A laser fibre ends in a collimator, which sticks out sideways from a metal printer's scan head. This part supports its free end on the chamber roof.

Lengths count from the collimator's flange on the scan head, heights from the beam's axis.

- Collimator: 320 g, centre of mass at 60 mm. Its barrel is plain and 32 mm across from 6 to 104 mm, then thicker.
- Fibre plug behind it: 180 g, centre of mass at about 145 mm. The stiff fibre also pulls on it.
- The beam passes a lens of 254 mm focal length, so tilt shifts the spot on the bed.
- Roof: aluminium tooling plate, flat, 79 mm below the axis. Threads may be cut in it.
- The scan head is lowered in from above, and lifts out the same way. A separate cap closes over the barrel.
- A gas hose is tied to the side toward the scan head, on a stick-on mount 19 mm square.
- Room air, up to 50 °C; 60 a year.

Tilting the collimator by 1 mrad moves the spot by 254 × 0.001 = 0.25 mm. Its flange alone would have to hold 3.1 N × 60 mm + 1.8 N × 145 mm = 0.45 N m, plus whatever the fibre pulls. A support near the free end takes that off the flange.

The rest is a post whose top is half a 32 mm bore. Being open above, it lets the scan head come and go vertically. The cap is drawn down by two M5 screws, 42 mm apart, which leaves 2.5 mm of metal between thread and bore. The post is therefore 54 mm wide, and its flat side has room for the hose's mount.

It is 16 mm thick and stands at 90 mm, so it ends 6 mm before the barrel thickens. The foot, 92 mm long and 9.5 mm high, takes two M5 screws outside the post, where a key reaches them from above.

The outline is milled from aluminium plate, then drilled and tapped.

Flange and bore both hold the barrel. On a post of the full 79 mm, if they differed by only 0.1 mm, the cap would strain the collimator by up to 0.1 / 90 = 1.1 mrad, or 0.28 mm on the bed, and load the flange anew. The post is therefore 0.5 mm lower, 78.5 mm from sole to axis, and is set to height with shims. With the scan head screwed down, the rest is raised to touch the barrel, the gap under its foot filled with slotted shims, alike at both screws, and the foot tightened before the cap. Filled to within 0.02 mm, the gap leaves at most 0.02 / 90 = 0.2 mrad, or 0.06 mm on the bed.

The part in CadQuery (millimetres):

```python
"""Collimator rest, drawn where it stands in the printer: x runs along the beam's axis, away from the scan head, and z up.

The collimator's flange is at x = 246, the beam's axis at y = 174 and z = 902, and the roof's top at z = 823.
"""

import math
import cadquery as cq


def span(size, middle=0):
    return middle - size / 2, middle + size / 2


PITCH = {3: 0.5, 4: 0.7, 5: 0.8, 6: 1, 8: 1.25, 16: 2}
CLEARANCE = {3: 3.4, 4: 4.5, 5: 5.5, 6: 6.6, 8: 9}
DECK_Z = (525, 545)
BED = DECK_Z[1]  # the powder's surface
AXIS_X = 188
BUILD_Y = 158
ROOM_Z = (BED, 803)
ROOF_Z = (ROOM_Z[1], ROOM_Z[1] + 20)
WORKING_DISTANCE, LENS = 290, 37
STAND = BED + WORKING_DISTANCE + LENS - ROOF_Z[1]
SCANNER_SIDE = 116
BEAM_LEVEL = 30
MIRROR_GAP = 16
COLLIMATOR_AT = cq.Vector(AXIS_X + SCANNER_SIDE / 2, BUILD_Y + MIRROR_GAP, ROOF_Z[1] + STAND + BEAM_LEVEL)
REST_AT = COLLIMATOR_AT + cq.Vector(90, 0, 0)
# The screws of each joint: diameter, length, places on the joint face, and the length they clamp
REST_BOLTS = {"d": 5, "length": 20, "points": [(0, y) for y in span(78)], "grip": 10}  # foot and shims
SHIMS = 0.5  # nominal gap under the foot, filled once the bore touches the barrel
CRADLE = 54
CAP_BOLTS = {"d": 5, "length": 30, "points": [(0, y) for y in span(42)], "grip": 21}  # cap over the barrel
PIPE = 32  # the collimator's barrel

sole, foot = ROOF_Z[1] + SHIMS, ROOF_Z[1] + REST_BOLTS["grip"]
base = cq.Workplane("XY", origin=(REST_AT.x, REST_AT.y, sole))
top = cq.Workplane("XY", origin=REST_AT.toTuple())

# A post on a foot, whose top takes the lower half of the barrel, which runs along x
post = base.rect(16, CRADLE).extrude(REST_AT.z - sole)
part = (
    base.rect(16, 2 * 46).extrude(foot - sole)
    .edges("|X and >Z").fillet(2)
    .union(post)
)
part = (
    part.edges("|X")
    .edges(cq.selectors.BoxSelector(
        (REST_AT.x - 1, REST_AT.y - CRADLE / 2 - 1, foot - 1),
        (REST_AT.x + 1, REST_AT.y + CRADLE / 2 + 1, foot + 1),
    ))
    .fillet(6.5)
)
part = part.cut(cq.Workplane("YZ", origin=REST_AT.toTuple()).circle(PIPE / 2).extrude(8, both=True))

# The tapped holes of the cap, three pitches deeper than its screws reach
depth = math.ceil(CAP_BOLTS["length"] - CAP_BOLTS["grip"] + 3 * PITCH[CAP_BOLTS["d"]])
part = part.cut(top.pushPoints(CAP_BOLTS["points"]).circle(CAP_BOLTS["d"] / 2).extrude(-depth))

# The clearance holes of the foot
part = part.cut(
    base.pushPoints(REST_BOLTS["points"]).circle(CLEARANCE[REST_BOLTS["d"]] / 2).extrude(REST_BOLTS["grip"])
)

result = part
```
